Each driven wheel of a small classroom robot sits on a short shaft that comes out of a gearbox, and 100,000 of these shafts are needed a year. Measured inward from the gearbox's outer face, a bush of 6 mm bore fills 0 to 4 mm with its thrust flange on the inside, a plastic gear 6.8 mm wide starts at 8.3 mm (bore 4.96 mm, flat 1.55 mm from the axis), and a bush of 3 mm bore runs from 15.8 to 18.8 mm against a closed floor. The wheel's bore is 5.98 mm with a flat 2.02 mm from the axis, reaches 9.8 mm over the shaft from a tip 12.8 mm outside the gearbox, and is held by an M2.5 × 12 screw through a 2 mm web; the shaft passes 0.147 N m and at worst carries 7.4 N at its tip, indoors.

The load is small. 7.4 N at the tip stresses the shaft most where the gear's flat begins: 7.4 × 14.8 × 8.8 / 15.1 = 64 N mm, or about 7 MPa. The torque adds shear of the same order. It also loads the gear's teeth, on a 17 mm pitch circle, with 18.4 N, which at worst adds 18.4 × 5.4 × 6.3 / 15.1 = 41 N mm at the same place and brings the bending stress to about 12 MPa, still little for steel. So the bores set the diameters, not strength.

I turn it from stainless 303, which cuts freely and needs no plating that would change the fit in the bushes. The journals are 5.95 and 2.95 mm, 0.05 mm under their bores.

A 7 mm collar fills the space between outer bush and gear. It stops an outward pull on the wheel after 0.15 mm. The shoulder of the 5 mm gear seat stops an inward push on the other bush, also after 0.15 mm.

Two milled flats carry the torque, 2 mm from the axis under the wheel and 1.55 mm under the gear. The M2.5 thread is 11.5 mm deep, because the screw enters by 10 mm. Between thread and wheel flat 0.75 mm of steel remains.

CAD program (build123d, mm):

```python
"""Output shaft."""

from build123d import *

SHEET = 2
ADD = Mode.ADD
CUT = Mode.SUBTRACT
HALF_WIDTH = 46
WALL_X = HALF_WIDTH - SHEET
WHEEL_X = 56.8
OUTPUT_Z = 8.3
END_PLAY = 0.15
OUTER_BUSH, INNER_BUSH, INNER_BUSH_Z = (6, 8, 4), (3, 5, 3), 15.8  # bore, outside, length
SHAFT_D, COLLAR_D, SEAT_D, JOURNAL_D = 5.95, 7, 5, 2.95
INNER_BUSH_END = INNER_BUSH_Z + INNER_BUSH[2]
SHAFT_TIP, SHAFT_END = WALL_X - WHEEL_X, INNER_BUSH_END - 0.4
WHEEL_FLAT, WHEEL_FLAT_END, SEAT_FLAT, SHAFT_THREAD = 2, -2.6, 1.55, 11.5


def profile(corners):
    """A closed outline through (x, y) or (x, y, radius)."""
    with BuildSketch(mode=Mode.PRIVATE) as sketch:
        points = [c[:2] for c in corners]
        turning = sum(a[0] * b[1] - a[1] * b[0] for a, b in zip(points, points[1:] + points[:1]))
        Polygon(*(points if turning > 0 else points[::-1]), align=None)
        for x, y, radius in (c for c in corners if len(c) > 2 and c[2]):
            fillet(sketch.vertices().sort_by_distance((x, y, 0))[0], radius)
    return sketch.sketch


def oblong(x0, x1, y0, y1, radius=0):
    return profile([(x0, y0, radius), (x1, y0, radius), (x1, y1, radius), (x0, y1, radius)])


def pad(sketch, z0, z1, draft=0, mode=ADD, on=Plane.XY):
    """The sketch, laid at z0 and extruded to z1; it narrows on the way by the draft."""
    body = extrude(sketch, abs(z1 - z0), dir=(0, 0, 1), mode=Mode.PRIVATE)
    if draft:
        body = body.solid().draft([f for f in body.solid().faces() if abs(f.normal_at().Z) < 0.5], Plane.XY, draft)
    add(on.offset(z0) * (body if z1 > z0 else body.mirror(Plane.XY)), mode=mode)


def turned(corners, mode=ADD):
    """An outline of (r, z) revolved about z."""
    revolve(Plane.XZ * profile(corners), Axis.Z, mode=mode)


SHAFT_EDGE = [(SHAFT_D / 2 - 0.3, SHAFT_TIP), (SHAFT_D / 2, SHAFT_TIP + 0.3), (SHAFT_D / 2, OUTER_BUSH[2] + END_PLAY), (COLLAR_D / 2, OUTER_BUSH[2] + END_PLAY),
              (COLLAR_D / 2, OUTPUT_Z), (SEAT_D / 2, OUTPUT_Z), (SEAT_D / 2, INNER_BUSH_Z - END_PLAY - 0.2), (SEAT_D / 2 - 0.2, INNER_BUSH_Z - END_PLAY),
              (JOURNAL_D / 2, INNER_BUSH_Z - END_PLAY), (JOURNAL_D / 2, SHAFT_END - 0.3), (JOURNAL_D / 2 - 0.3, SHAFT_END)]
SHAFT_DRILL, SHAFT_DRILLED = 2.05, SHAFT_THREAD + 1.5

with BuildPart() as shaft:
    bore = [(0, SHAFT_DRILLED + 0.6), (SHAFT_DRILL / 2, SHAFT_DRILLED), (SHAFT_DRILL / 2, SHAFT_THREAD), (1.25, SHAFT_THREAD), (1.25, 0)]
    turned(SHAFT_EDGE + [(0, SHAFT_END)] + [(r, SHAFT_TIP + z) for r, z in bore])
    pad(oblong(-3, 3, WHEEL_FLAT, 3), SHAFT_TIP, WHEEL_FLAT_END, mode=CUT)
    pad(oblong(-3, 3, SEAT_FLAT, 3), OUTPUT_Z, INNER_BUSH_Z, mode=CUT)

result = shaft.part
```
